Top panel of a winch case, carrying the controls. Datum: case centre; mm.

- Case recess 400x280, corners R30. M3 inserts: (±194.5,±95), (±140,±134.5), (0,±134.5).
- Open drum well below: x ±78, y -121 to 61, gasketed. A cable guide, 17 across at the panel and flaring to 36 above it, travels x ±65 at y 20.
- Threaded controls: M8 (-181,12), (128,-51); M12 (-170,-20), (-170,-40), (-170,-60), (-170,-80), (-117,-112), (-134,66), (-11,76); M16 (-160,24), (-13,104); M24 (-122,-2).
- Units showing through: 30x30 (54,94), 36x36 (126,90), 44x30 (-122,-62); M3 threads 6 beyond both y edges.
- Fan 60x60 (122,14), M3 on a 50 square, guarded above.
- Handles, M3: (±152,58), (±184,58).
- Earth screw M4 (-170,-108).
- Air inlets 88x24 under hoods: (-128,104), and (173,-22) turned 90°. No finger may enter.
- Rain. 80 yearly.

Nearly every feature is a hole, so the panel is one laser-cut sheet of 6061, 2 mm thick and anodised. At 399 x 279 mm it leaves 0.5 mm to the recess all round, and ten screws hold it down.

The well's opening is 156 x 162 mm. It is as wide as the gasket's frame and clears the cable guide by 4.5 mm at both ends of its travel. Toward the back it stops at y = 41, past the guide, so the panel covers the rest of the well. The guide's 36 mm mouth doesn't pass the opening at the ends of its travel, so the guide is run to the middle before the panel goes on or off; there the mouth clears the back edge by 3 mm. Its corners are rounded 14 mm.

Holes for the threaded controls are 0.3 mm over the thread, and the windows 0.6 mm over the units. Left bare, the windows wouldn't keep rain out: 0.3 mm stays open beside each unit, and water would run down onto the residual-current switch and the breaker, which carry 230 V. So each unit is sealed into its window with a bead of silicone, laid all round it from above once its screws are tight, and left to cure before the case is used. The silicone is a neutral-curing one, as the acid from the common kind corrodes metal. To change a unit, the bead is cut and a new one laid. The fan has a round 54 mm opening, because its guard keeps fingers out. Each inlet is cut as eight slots 8 mm wide, too narrow for a finger, with 3 mm bars between them. The earth lug's seat is masked during anodising, as the coating would insulate it.

CAD program (CadQuery, mm):

```python
"""Panel."""

import cadquery as cq


def four(x, y):
    return [(x, y), (-x, y), (-x, -y), (x, -y)]


CLEAR = {2.5: 2.9, 3: 3.4, 4: 4.5, 5: 5.5, 6: 6.6}
PLATE = 2
CASE_R = 40
PANEL = (399, 279)
PANEL_SCREWS = [*four(194.5, 95), *four(140, 134.5), (0, -134.5), (0, 134.5)]
WELL = (156, 162)
WELL_Y = -40
WELL_R = 14
HOOD_AT = [(-128, 104), (173, -22)]
HOOD_TURNS = (0, 90)
VENT = (88, 24)
VENT_SLOT, VENT_PITCH = 8, 11
RCD, RCD_AT, BREAKER, BREAKER_AT, DISPLAY, DISPLAY_AT = (30, 30), (54, 94), (36, 36), (126, 90), (44, 30), (-122, -62)
FAN_AT, FAN, FAN_HOLES, GRIP_AT, GRIP_L = (122, 14), 60, four(25, 25), [(-168, 58), (168, 58)], 32
FITTINGS = {
    "Stop button": (16, [(-160, 24)], 34, [(10, 0), (10, 6), (6, 6), (6, 11), (12, 11), (12, 17), (8, 21)]),
    "Mode switch": (8, [(-181, 12)], 20, [(5.5, 0), (5.5, 2), (3, 2), (3, 6), (1.2, 6), (1.8, 16)]),
    "Data socket": (12, [*[(-170, -20 - 20 * k) for k in range(4)], (-117, -112), (-134, 66), (-11, 76)], 16, [(7.5, 0), (7.5, 2), (6, 2), (6, 8), (4.8, 8), (4.8, 3)]),
    "Mains inlet": (24, [(-122, -2)], 28, [(20, 0), (20, 3), (15, 4), (15, 12), (12, 12), (12, 4)]),
    "Power button": (16, [(-13, 104)], 30, [(9, 0), (9, 3), (7, 3), (7, 6), (5, 7)]),
    "Tension knob": (8, [(128, -51)], 20, [(9, 0), (9, 2), (7.5, 2), (7, 14), (6, 15)]),
}


def ears(size):
    """The two screw holes of a unit that stands in a window of the panel."""
    return [(0, size[1] / 2 + 6), (0, -size[1] / 2 - 6)]


def shifted(origin, points):
    return [(origin[0] + x, origin[1] + y) for x, y in points]


def rounded_plate(width, height, radius, place=(0, 0)):
    return cq.Workplane("XY").center(*place).rect(width, height).extrude(PLATE).edges("|Z").fillet(radius)


WINDOWS = [(RCD, RCD_AT), (BREAKER, BREAKER_AT), (DISPLAY, DISPLAY_AT)]
UNIT_SCREWS = [p for size, place in WINDOWS for p in shifted(place, ears(size))]
GRIP_HOLES = [(x + side * GRIP_L / 2, y) for x, y in GRIP_AT for side in (1, -1)]
PANEL_EARTH_AT = (-170, -108)

panel = rounded_plate(*PANEL, CASE_R - 10).cut(rounded_plate(*WELL, WELL_R, (0, WELL_Y)))

for size, place in WINDOWS:  # a bead of silicone closes the 0.3 mm round each unit
    panel = panel.cut(rounded_plate(size[0] + 0.6, size[1] + 0.6, 1, place))

panel = panel.faces(">Z").workplane(origin=(0, 0, 0))
for thread, places, _, _ in FITTINGS.values():
    panel = panel.pushPoints(places).hole(thread + 0.3)

panel = (
    panel.pushPoints([FAN_AT]).hole(FAN - 6)
    .pushPoints([*PANEL_SCREWS, *UNIT_SCREWS, *GRIP_HOLES, *shifted(FAN_AT, FAN_HOLES)]).hole(CLEAR[3])
    .pushPoints([PANEL_EARTH_AT]).hole(CLEAR[4])
)

# slots under each hood, too narrow for a finger
slots = (
    cq.Workplane("XY")
    .rarray(VENT_PITCH, 1, VENT[0] // VENT_PITCH, 1)
    .slot2D(VENT[1], VENT_SLOT, 90)
    .extrude(PLATE)
)
for place, turn in zip(HOOD_AT, HOOD_TURNS):
    panel = panel.cut(slots.rotate((0, 0, 0), (0, 0, 1), turn).translate((*place, 0)))

result = panel
```
